This skeleton of a robot's right hand, 30 a year, bolts to a wrist hub with four M3 threads on 32 mm and a 26 mm bore, and limits its turn in a 4 mm wide arc slot of 24 mm radius. With x from the wrist face to the fingers, y to the thumb and z to the back, four fingers with 6 mm tongues hinge on a 3 mm pin at x 110, spaced 16.5 mm from y −15.75, and the thumb at (72, 44, −22), dipping 20 degrees; cover halves about 66 to 78 mm wide enclose it, screwed through at x 12, y ±21, and into the knuckle block with 2.2 mm tapping screws at x 98.8, from the back at y 9 and from the palm at y −7.5. Five servos, 23 x 12 x 23 mm, whose lead comes through the hub, pull 0.8 mm tendons with up to 56 N from drum grooves 11.2 mm above the undersides of their ears into the knuckles, 3.6 mm below the pins, and elastic cords run 4.8 mm above; the hand holds 0.5 kg.

Five tendons must travel from a row of drums down into knuckles that lie lower and further apart. Curved channels inside the piece do this without pulleys, and only a printed part can have them. It is sintered in PA12. The channels are 1.6 mm wide and bend at 3.5 mm radius. They start in a rib 4 mm thick, level with the drums, so no tendon climbs out of its groove. From the rib to the knuckle block the four fingers' tendons run free for 40 mm.

The servos stand 12.4 mm apart on a 5 mm bed. Their common window cuts through most of the bed's width, so side rails up to 19 mm deep carry the tendons' pull past it.

A 64 mm disc, 4 mm thick, bolts to the hub. A printed lug, 3.2 mm wide, runs in the arc slot. Two notches in the rib let the upper screws and their key through.

Sintered holes are too rough for hinges, so they are reamed: 2.95 mm where a pin is pressed in, 3.1 mm where it slides.

The part in CadQuery (millimetres):

```python
"""Right hand frame."""

import math
import cadquery as cq

PALM = 110
WALL = 2
HAND = [(0, -35.5, 35.5, -35.5, 35.5, 2), (22, -35, 39, -37, 35, 2.15), (48, -34, 44, -37, 31, 2.5), (76, -26, 44, -34, 20, 2.8), (PALM - 8, -24, 42, -30, 12, 3.6)]  # right hand: thumb at +y, palm at -z
PALM_SLOPE, PALM_FLAT = ((32, -42), (72, -14)), (-16, -11)  # the face that falls from the cuff, and the palm at the wrist and the knuckles
PALM_SKEW = 25  # that face runs further on the thumb's side
FINGER_PITCH, FINGER_MIDDLE = 16.5, 9
FINGER_LINKS, FINGER_W, FINGER_T, FINGER_EDGE = (34, 25, 22), 15, 14, 4.5
TONGUE_W, TONGUE_PLAY, TENDON_HOLE, FINGER_STOP = 6, 0.3, 1.6, 5
FINGER_PIN_HOLES = (2.95, 3.1)
CLOSING_Z, TENDON_R = -3.6, 4.8
THUMB_AT, THUMB_DIP, THUMB_POST = (72, 44, -22), 20, (26, 18, 19)  # its socket: length, width, height
CLEARANCE = {2.9: 3.4, 3: 3.4}
PILOT = {2.2: 1.7}  # for tapping screws in nylon
STOP_PIN_OUT = 3.5
WRIST_STOP_R = 24
WRIST_OUT_PCD = 32
HAND_LUG = (10, 3.2)  # the hand's stop: degrees each way, and width
WRIST_HUB_BORE = 26
CUFF_D, CUFF_T, BED_T, BED_END, BED_RAILS, PALM_PLATE_Z, KNUCKLE_BLOCK = 64, 4, 5, 56, (50, (-13, 6)), (-8.5, -3.5), (96, 8.3)  # rails: their end, and from and to in z
MICRO_SERVO = (23, 12)
MICRO_AXIS = 6
MICRO_EARS = (27.8, 32.2, 2.5)
MICRO_PITCH = 12.4
MICRO_ROW = (41, 3)
DRUM_GROOVE_D = 10
DRUM_GROOVE_Z = 11.2
GUIDE_T, GUIDE_TOP, GUIDE_NOTCH = 4, 14, 6  # the rib whose eyes keep the tendons level with the drums' grooves
FINGER_RUN, THUMB_RUN = (12, 11), (15.5, 0)  # a tendon from its drum to its turn at the guide: length, and degrees off the hand's axis
TENDON_BEND, KNUCKLE_TURN_X = 3.5, -11  # radius of a tendon's two turns in the frame, and where the second lies from its knuckle
HAND_SCREWS = ((12, -21), (12, 21))
TENDON_D = 0.8
BED_GUSSETS = (19, 26, (-16, 12))
FAR = 400  # beyond every piece

ROOT = FINGER_T / 2 + 0.5
THUMB_PLACE = cq.Location(THUMB_AT, (0, THUMB_DIP, 0))
FINGER_YS = [FINGER_MIDDLE + (k - 1.5) * FINGER_PITCH for k in range(4)]
MICRO_YS = [MICRO_ROW[1] + (k - 2) * MICRO_PITCH for k in range(5)]
MICRO_MIDDLE = MICRO_AXIS - MICRO_SERVO[0] / 2


def block(xs, ys, zs):
    return cq.Workplane("XY").box(xs[1] - xs[0], ys[1] - ys[0], zs[1] - zs[0], centered=False).translate((xs[0], ys[0], zs[0]))


def both(size):
    return -size, size


def polar(r, angle):
    return r * math.cos(math.radians(angle)), r * math.sin(math.radians(angle))


def at_thumb(part):
    return part.val().moved(THUMB_PLACE)


def point_at(place, x, y, z):
    return cq.Vector(*(place * cq.Location((x, y, z))).toTuple()[0])


def eased(rows, count):
    """Rows at even steps, on curves that pass through the given ones and never overshoot them."""
    steps = [math.hypot(b[0] - a[0], max(abs(v - u) for u, v in zip(a[1:], b[1:]))) for a, b in zip(rows, rows[1:])]
    rates = [[(v - u) / h for u, v in zip(a, b)] for a, b, h in zip(rows, rows[1:], steps)]
    slopes = [rates[0], *([2 * p * q / (p + q) if p * q > 0 else 0 for p, q in zip(a, b)] for a, b in zip(rates, rates[1:])), rates[-1]]
    out = []
    for i in range(count):
        s, k = i * sum(steps) / (count - 1), 0
        while k < len(steps) - 1 and s > steps[k]:
            s, k = s - steps[k], k + 1
        t, h = s / steps[k], steps[k]
        out.append([(1 + 2 * t) * (1 - t) ** 2 * a + t * (1 - t) ** 2 * h * p + t * t * (3 - 2 * t) * b + t * t * (t - 1) * h * q for a, b, p, q in zip(rows[k], rows[k + 1], slopes[k], slopes[k + 1])])
    return out


def grown(rows, by):
    """The rows of a surface that lies so far outside; inside, if negative."""
    def lean(k, i):
        a, b = rows[max(k - 1, 0)], rows[min(k + 1, len(rows) - 1)]
        return min(math.hypot(1, (b[i] - a[i]) / (b[0] - a[0])), 3)
    return [(row[0], *(row[i] + by * lean(k, i) * (-1) ** i for i in range(1, 5)), row[5]) for k, row in enumerate(rows)]


def oval_point(row, angle):
    x, y0, y1, z0, z1, n = row
    c, s = polar(1, angle)
    reach = (abs(c) ** n + abs(s) ** n) ** (-1 / n)
    return cq.Vector(x, (y0 + y1 + (y1 - y0) * reach * c) / 2, (z0 + z1 + (z1 - z0) * reach * s) / 2)


def oval(row):
    points = [oval_point(row, 45 + 15 * k) for k in range(24)]
    return cq.Wire.assembleEdges([cq.Edge.makeSpline(points, periodic=True, parameters=list(range(len(points) + 1)))])


def lofted(rows, count):
    """A smooth solid through the rows, along x."""
    return cq.Workplane(obj=cq.Solid.makeLoft([oval(row) for row in eased(rows, count)]))


def hand_body(by):
    """The right hand's cuff and palm."""
    rows = grown(HAND, by)
    past = 1 if by else 0
    (x0, z0), (x1, z1) = PALM_SLOPE
    slope = (
        cq.Workplane("XZ")
        .polyline([(2 * x0 - x1, 2 * z0 - z1 - by * 1.2), (3 * x1 - 2 * x0, 3 * z1 - 2 * z0 - by * 1.2), (FAR, -FAR), (2 * x0 - x1, -FAR)])
        .close()
        .extrude(100, both=True)
        .rotate((x1, FINGER_MIDDLE, 0), (x1, FINGER_MIDDLE, 1), -PALM_SKEW)
    )
    near, far = PALM_FLAT
    palm = (
        cq.Workplane("XZ")
        .polyline([(0, near - by), (2 * PALM, 2 * far - near - by), (2 * PALM, -FAR), (0, -FAR)])
        .close()
        .extrude(100, both=True)
    )
    body = lofted([(rows[0][0] - past, *rows[0][1:]), *rows[1:-1], (rows[-1][0] + by, *rows[-1][1:])], 8)
    return body.cut(slope.intersect(palm))


def arc_slot(r, middle, half, width):
    inner, outer = r - width / 2, r + width / 2
    return (
        cq.Workplane("YZ")
        .moveTo(*polar(outer, middle - half))
        .threePointArc(polar(outer, middle), polar(outer, middle + half))
        .tangentArcPoint(polar(inner, middle + half), relative=False)
        .threePointArc(polar(inner, middle), polar(inner, middle - half))
        .tangentArcPoint(polar(outer, middle - half), relative=False)
        .close()
    )


def knuckle_fork():
    """A fork whose square back stops the next link when it is straight."""
    length, r = FINGER_LINKS[1], FINGER_T / 2
    side = (
        cq.Workplane("XZ")
        .center(-length / 2, 0)
        .slot2D(length + FINGER_T + 0.02, FINGER_T + 0.02)
        .extrude(FINGER_W, both=True)
        .union(block((-length, ROOT), both(FINGER_W), (0, FINGER_STOP)))
    )
    return (
        cq.Workplane("YZ", origin=(-r - 2, 0, 0))
        .rect(FINGER_W, FINGER_T)
        .extrude(r + 2 + ROOT - 0.2)
        .edges("|X")
        .fillet(FINGER_EDGE)
        .intersect(side)
        .cut(block((-ROOT, FAR), both(TONGUE_W / 2 + TONGUE_PLAY), both(r + 1)))
    )


def thumb_slot():
    """Where the thumb's socket passes through the palm cover."""
    length, width, height = THUMB_POST
    near, far = (point_at(THUMB_PLACE, x, 0, -height / 2) for x in (-length, FINGER_T))
    return (
        cq.Workplane("XZ", origin=(0, THUMB_AT[1] - width / 2, 0))
        .polyline([(near.x, near.z), (far.x, far.z), (far.x, 0), (near.x, 0)])
        .close()
        .extrude(-FAR)
    )


def tendon_way(servo, run, knuckle):
    """A closing tendon's hole in the frame: level from its drum to the guide, down, and out at its knuckle."""
    length, skew = run
    drum = cq.Location((MICRO_ROW[0], servo, 0), (0, 0, -skew))
    corners = [point_at(drum, x, (DRUM_GROOVE_D + TENDON_D) / 2, DRUM_GROOVE_Z) for x in (0, length)]
    corners += [point_at(knuckle, x, 0, CLOSING_Z) for x in (KNUCKLE_TURN_X, -FINGER_T / 2)]
    way = cq.Wire.makePolygon(corners).fillet(TENDON_BEND)
    start = cq.Plane(corners[0], cq.Vector(0, 0, 1), corners[1] - corners[0])
    return cq.Workplane(start).circle(TENDON_HOLE / 2).sweep(way, transition="transformed")


def hand_frame():
    length, width, height = THUMB_POST
    start, half = KNUCKLE_BLOCK
    x, servos = MICRO_ROW[0], (MICRO_YS[0] - MICRO_PITCH / 2, MICRO_YS[-1] + MICRO_PITCH / 2)
    window = (x + MICRO_AXIS - MICRO_SERVO[0] - 0.3, x + MICRO_AXIS + 0.3)

    frame = block((CUFF_T, BED_END), both(FAR), (-BED_T, 0))
    for rail in ((-FAR, servos[0]), (servos[1], FAR)):
        frame = frame.union(block((CUFF_T, BED_RAILS[0]), rail, BED_RAILS[1]))
    for side in both(1):
        frame = frame.union(block((CUFF_T, BED_GUSSETS[0]), sorted((side * BED_GUSSETS[1], side * FAR)), BED_GUSSETS[2]))
    frame = (
        frame
        .union(block((CUFF_T, window[0]), (servos[1] - WALL, FAR), (BED_RAILS[1][0], 0)))  # backs the thumb side's rail where the cuff narrows
        .union(block((BED_END - 3, BED_END), (FINGER_YS[0] - 6, FAR), (PALM_PLATE_Z[0], 0)))
        .union(block((BED_END - 3, start), (FINGER_YS[0] - 6, FINGER_YS[-1] + 5), PALM_PLATE_Z))
    )
    for edge in (FINGER_YS[0] - 5, FINGER_YS[-1] + 4):  # ribs
        frame = frame.union(block((BED_END - 3, start), (edge - 1, edge + 1), (PALM_PLATE_Z[0], 0)))
    frame = frame.union(block((BED_END - GUIDE_T, BED_END), (MICRO_YS[0], FAR), (0, GUIDE_TOP)))  # guide
    frame = frame.intersect(hand_body(-WALL - 0.3))

    frame = (
        frame
        .union(cq.Workplane("YZ").circle(CUFF_D / 2).extrude(CUFF_T))
        .union(cq.Workplane("YZ").circle((WRIST_HUB_BORE - 0.3) / 2).extrude(-2))
        .union(arc_slot(WRIST_STOP_R, 90, *HAND_LUG).extrude(-STOP_PIN_OUT))
        .union(block((start, PALM - ROOT), (FINGER_YS[0] - FINGER_W / 2, FINGER_YS[-1] + FINGER_W / 2), both(half)))
    )
    fork = knuckle_fork()
    for finger in FINGER_YS:
        frame = frame.union(fork.translate((PALM, finger, 0)))

    skin = hand_body(0).intersect(thumb_slot()).cut(at_thumb(block((-ROOT, FAR), both(width / 2 + 1), (-FAR, height / 2))))
    socket = block((-length, -ROOT), both(width / 2), both(height / 2)).edges("<X or |X").fillet(5)
    frame = (
        frame
        .union(skin)
        .union(at_thumb(socket))
        .union(at_thumb(fork))
        .cut(at_thumb(block((5 - length, -ROOT - 4), (-width, 2.5), (-TENDON_R - 2, 11))))  # way of the thumb's tendons
        .cut(block(window, servos, both(FAR)))
    )

    # the cuff's screws and their key pass the guide
    screw_y, screw_z = polar(WRIST_OUT_PCD / 2, 45)
    frame = frame.cut(
        cq.Workplane("YZ", origin=(BED_END, 0, 0))
        .pushPoints([(y, screw_z + GUIDE_NOTCH / 2) for y in both(screw_y)])
        .slot2D(2 * GUIDE_NOTCH, GUIDE_NOTCH, 90)
        .extrude(-GUIDE_T)
    )

    knuckles = [*((FINGER_RUN, cq.Location((PALM, finger, 0))) for finger in FINGER_YS), (THUMB_RUN, THUMB_PLACE)]
    for servo, (run, knuckle) in zip(MICRO_YS, knuckles):
        frame = frame.cut(tendon_way(servo, run, knuckle))

    # The knuckle pin slides through two knuckles and is pressed into the other two; like every pin of a hand, it can be driven out.
    reach = 1.5 * FINGER_PITCH + FINGER_W / 2
    pressed, sliding = FINGER_PIN_HOLES
    frame = (
        frame
        .cut(cq.Workplane("XZ", origin=(PALM, FINGER_MIDDLE + reach, 0)).circle(pressed / 2).extrude(reach - 0.6))
        .cut(cq.Workplane("XZ", origin=(PALM, FINGER_MIDDLE - reach, 0)).circle(sliding / 2).extrude(0.6 - reach))
        .cut(cq.Workplane("XZ", origin=(THUMB_AT[0], THUMB_AT[1] + FINGER_W / 2, THUMB_AT[2])).circle(pressed / 2).extrude(FINGER_W))
    )

    ears = [(x + MICRO_MIDDLE + ear, servo) for ear in both(MICRO_EARS[0] / 2) for servo in MICRO_YS]
    seat_x = start + 2.8
    return (
        frame
        .cut(cq.Workplane("YZ").polarArray(WRIST_OUT_PCD / 2, 45, 360, 4).circle(CLEARANCE[3] / 2).extrude(CUFF_T))
        .cut(cq.Workplane("YZ", origin=(-2, 0, 0)).circle(19 / 2).extrude(2 + CUFF_T + 6))
        .cut(cq.Workplane("XY").pushPoints(ears).circle(PILOT[2.2] / 2).extrude(-BED_T))
        .cut(cq.Workplane("XY").pushPoints(HAND_SCREWS).circle(CLEARANCE[2.9] / 2).extrude(-BED_T))
        .cut(cq.Workplane("XY", origin=(seat_x, FINGER_MIDDLE, half)).circle(PILOT[2.2] / 2).extrude(-7))
        .cut(cq.Workplane("XY", origin=(seat_x, (FINGER_YS[0] + FINGER_YS[1]) / 2, -half)).circle(PILOT[2.2] / 2).extrude(7))
        .cut(
            cq.Workplane("YZ", origin=(start, 0, 0))
            .pushPoints([(finger, TENDON_R) for finger in FINGER_YS])
            .circle(TENDON_HOLE / 2)
            .extrude(PALM - start - ROOT)
        )
        .cut(at_thumb(cq.Workplane("YZ", origin=(-ROOT, 0, TENDON_R)).circle(TENDON_HOLE / 2).extrude(-5)))
    )


result = hand_frame()
```
